- Braces twelve upright copper bars part-way up, in front of a transformer's coils. It goes on from the front after the coil ends are brazed to the bars.
- Datum: the middle of the bar row. Bars are 15.9 mm thick along the row and 101.6 mm deep, at ±47.5 and ±142.5 mm about −560, 0 and 560 mm.
- At this height a coil end lies against the right face of the left bar in each group of four. It takes up to 14 mm beside the bar.
- The two outermost bars have M8 threads in their outer faces, 28 mm behind the datum.
- Room: coils 87 mm behind the datum, tank wall 215 mm in front.
- Short circuit: by estimate 23 kN/m on a bar, over 0.295 m: 6.8 kN sideways.
- Two per transformer, 120 a year, in mineral oil up to 85 °C.

With the coil ends already brazed on, nothing closed can pass over the bars. The brace is therefore a comb, whose slots open toward the coils. It is 20 mm laminated pressboard, an insulator that a router cuts without tooling.

Most slots are 16.5 mm wide, 0.3 mm clear of the bar on each side. The first slot of each group is 14 mm wider, for the coil end beside the bar. The teeth reach back as far as the bars do, so they back nearly the whole depth of a bar.

The two end lobes are the weakest teeth, for the outermost bars push outward on them. Each is 52 mm wide, and the force acts 59 mm from its root: 6,800 × 59/(20 × 52²/6) = about 45 MPa. Corners of 7 mm radius ease the slots' roots, and a 57 mm deep spine joins all the teeth.

The spine is weaker still. Where it passes the end slots, the same force acts 87 mm from its middle, and pulls on it too: 6,800 × 87/(20 × 57²/6) + 6,800/(20 × 57) = about 61 MPa. Laminated pressboard breaks in bending at some 80 to 100 MPa, which leaves little for the slots' corners and the hot oil. The spine should be made 80 mm deep before the comb is cut: that brings it down to about 36 MPa, and still leaves 76 mm to the tank wall.

A 9 mm hole runs edgewise through each lobe, for a bolt into the end bar.

The model, in CadQuery:

```python
"""Riser comb. Holds the risers against a short circuit's 23 kN/m. It goes on from the front once the coils' ends are brazed; each phase's first slot takes one of these too."""

import cadquery as cq

CLEAR = {3: 3.4, 4: 4.5, 5: 5.5, 6: 6.6, 8: 9, 10: 11, 12: 13.5, 16: 18, 20: 22}
LEG_PITCH = 560
LEG_XS = (-LEG_PITCH, 0, LEG_PITCH)
BAR_PITCH = 95
BAR_T = 15.875
RISER_W = 101.6
RAIL_T = 20
RISER_OFFSETS = [(k - 1.5) * BAR_PITCH for k in range(4)]
RISER_XS = [x + dx for x in LEG_XS for dx in RISER_OFFSETS]
RAIL_SLOT = 16.5
TAIL_T = 10
TAIL_SET = 4
COMB_END, COMB_BACK, COMB_BOLT_Y = RISER_XS[-1] + 60, RISER_W / 2 + 65, 28

r, tip, edge = RAIL_SLOT / 2, RISER_W / 2, RISER_XS[-1] + BAR_T / 2

part = (
    cq.Workplane("XY")
    .box(2 * COMB_END, COMB_BACK + tip, RAIL_T, centered=False)
    .translate((-COMB_END, -COMB_BACK, 0))
)

for k, x in enumerate(RISER_XS):
    left, right = max(x - r, -edge), min(x + r + (TAIL_T + TAIL_SET) * (k % 4 == 0), edge)
    slot = (
        cq.Workplane("XY")
        .box(right - left, RISER_W + r, RAIL_T, centered=False)
        .translate((left, -tip - r, 0))
        .edges("|Z and <Y")
        .fillet(7)
    )
    part = part.cut(slot)

part = part.edges("|Z and >Y and (not (<X or >X))").fillet(5)
part = part.edges("|Z and (<X or >X)").fillet(10)

for way in (-1, 1):
    hole = (
        cq.Workplane("YZ", origin=(way * COMB_END, COMB_BOLT_Y, RAIL_T / 2))
        .circle(CLEAR[8] / 2)
        .extrude(-way * (COMB_END - edge))
    )
    part = part.cut(hole)

result = part
```
